The bottom of a bench instrument cabinet closes it underneath, joins the lower edges of its four walls and carries the power supply. 600 are needed a year. Positions are x from the cabinet's front, y from its right side as seen from the front, z from this part's underside, in mm.

- Front and back walls stand with their inner faces at x 2 and 498. Each is held by two 4.2 sheet-metal screws at y 110 and 470, z 16, which cut their thread in this part.
- Side panels have their inner faces at y 1 and 579. M5 screws pass through at x 44 and 474, z 17, into nuts on two steel channels.
- Those channels lie across this part at x 44 and 474 and carry the cabinet's weight. Foot screws, M5, pass at the same x, at y 36 and 544.
- Power supply, 0.5 kg: four M3 screws, 117 × 77 apart, about (325, 300).
- Earth stud M4 at (415, 415).
- Mass at most 3.2 kg. Dry laboratory.

The channels take the weight, so this part only has to close the bottom, hold a 0.5 kg supply and give the walls an edge to screw to. A pan of 1 mm DC01 does that, laser cut, folded on the brake and powder coated. It weighs about 2.7 kg; 1.5 mm sheet would come to 4.1 kg and miss the limit. Round the earth stud's hole the inside is masked from the coat, 12 mm across, so that the stud's nut sits on bare steel; on paint the pan might not be earthed, and a fault in the supply could make it live.

Outside it measures 496 × 578 mm, so its edges touch the inner faces of all four walls. The edges are 30 mm high, which leaves 10 mm of metal above the side screws' holes. They stop short of each other at the corners, so all four can be folded without welding.

Sheet-metal screws get 3.2 mm pilot holes in the front and back edges. M5 screws get 5.5 mm clearance, since their nuts sit in the channels.

The model, in CadQuery:

```python
"""Floor pan. Here z counts from the bench, so the pan's underside is at z = 12."""

import cadquery as cq

CLEAR = {3: 3.4, 4: 4.5, 5: 5.5}
PILOT = 3.2  # for a 4.2 sheet-metal screw
SHEET = 1
CAB_L, CAB_W = 500, 580
FLOOR_Z = 12
FLANGE = 26
SIDE_SCREW_X, SIDE_SCREW_Z = (44, 474), 29
WALL_SCREW_Y, WALL_SCREW_Z = (110, 470), 28
FOOT_INSET = 36
FEET = [(x, y) for x in SIDE_SCREW_X for y in (FOOT_INSET, CAB_W - FOOT_INSET)]
SUPPLY_AT = (325, 300)
SUPPLY_HOLES = (117, 77)
FLOOR_EARTH_AT = (415, 415)


def channel(width, length, height, t=SHEET, r=SHEET):
    """A strip of sheet along y, bent up at both sides; its underside is at z = 0."""
    inside = (
        cq.Workplane("XY", origin=(0, 0, t))
        .box(width - 2 * t, length, height, centered=(True, True, False))
        .edges("|Y").edges("<Z").fillet(r)
    )
    return (
        cq.Workplane("XY")
        .box(width, length, height, centered=(True, True, False))
        .edges("|Y").edges("<Z").fillet(r + t)
        .cut(inside)
    )


rim = FLOOR_Z + FLANGE + 4
height = rim - FLOOR_Z

pan = (
    channel(CAB_L - 4, CAB_W - 10, height)
    .union(channel(CAB_W - 2, CAB_L - 12, height).rotate((0, 0, 0), (0, 0, 1), 90))
    .translate((CAB_L / 2, CAB_W / 2, FLOOR_Z))
)

# holes in the floor
above = cq.Workplane("XY", origin=(0, 0, rim))
above_supply = cq.Workplane("XY", origin=(*SUPPLY_AT, rim))
pan = pan.copyWorkplane(above).pushPoints(FEET).hole(CLEAR[5])
pan = pan.copyWorkplane(above_supply).rarray(*SUPPLY_HOLES, 2, 2).hole(CLEAR[3])
pan = pan.copyWorkplane(above).pushPoints([FLOOR_EARTH_AT]).hole(CLEAR[4])

# holes through both flanges of each pair
pan = (
    pan.copyWorkplane(cq.Workplane("XZ"))
    .pushPoints([(x, SIDE_SCREW_Z) for x in SIDE_SCREW_X])
    .hole(CLEAR[5], CAB_W)
)
pan = (
    pan.copyWorkplane(cq.Workplane("YZ", origin=(CAB_L, 0, 0)))
    .pushPoints([(y, WALL_SCREW_Z) for y in WALL_SCREW_Y])
    .hole(PILOT, CAB_L)
)

result = pan
```
